Each of the two small motors in a robot's forearm hangs in a 48 mm wide opening and drives a toothed belt, and a carrier must hold it there and let the belt be tightened by 1.5 mm either way along the opening. The motor has a 40 mm frame, a Ø30 × 2.5 mm spigot and four M4 screws on Ø46 that enter from its own side with 4 mm to spare; the ledges beside the opening lie in one plane with the motor's face and have M4 threads at the corners of a rectangle, 38 mm along the opening and 62 mm across, in a recess 76.8 mm wide. The belt pulls with about 50 N, the motor weighs 0.6 kg, and 400 carriers are needed a year.

A flat plate across the opening does the whole job, and at 400 a year it is cheapest cut by laser. It measures 58 × 74 mm, which leaves 1.4 mm on each side in the recess.

The motor's screws reach 4 mm past its flange, so the plate is 4 mm thick and tapped M4 right through. One diameter of thread is short for aluminium but sound in mild steel, so I take S235, zinc plated. The 50 N of belt pull hardly load it.

The middle hole is Ø30.4, a loose fit round the motor's spigot. The exact place of the motor doesn't matter, because the belt sets it. Four slots, 4.5 mm wide, let the plate slide 1.5 mm each way along the opening before its screws are tightened.

The motor is screwed to the plate on the bench, and the two go in together. The plate is the same on both faces, so it serves either side of the forearm.

The model, in CadQuery:

```python
"""Wrist motor plate."""

import cadquery as cq

CLEAR = {4: 4.5}
SMALL_PILOT, SMALL_PCD, SMALL_SCREW = 30, 46, 4
MOTOR_PLATE, MOTOR_PLATE_SLOTS = (58, 74, 4), (38, 62)
TAKE_UP = 1.5  # a belt is tightened by sliding its motor so far each way


def motor_plate_blank():
    return (
        cq.Workplane("XY")
        .box(*MOTOR_PLATE, centered=(True, True, False))
        .edges("|Z")
        .fillet(4)
        .cut(cq.Workplane("XY").circle(SMALL_PILOT / 2 + 0.2).extrude(MOTOR_PLATE[2]))
        .cut(
            cq.Workplane("XY")
            .rarray(*MOTOR_PLATE_SLOTS, 2, 2)
            .slot2D(2 * TAKE_UP + CLEAR[4], CLEAR[4])
            .extrude(MOTOR_PLATE[2])
        )
    )


motor_threads = (
    cq.Workplane("XY")
    .polarArray(SMALL_PCD / 2, 45, 360, 4)
    .circle(SMALL_SCREW / 2)
    .extrude(MOTOR_PLATE[2])
)

result = motor_plate_blank().cut(motor_threads)
```
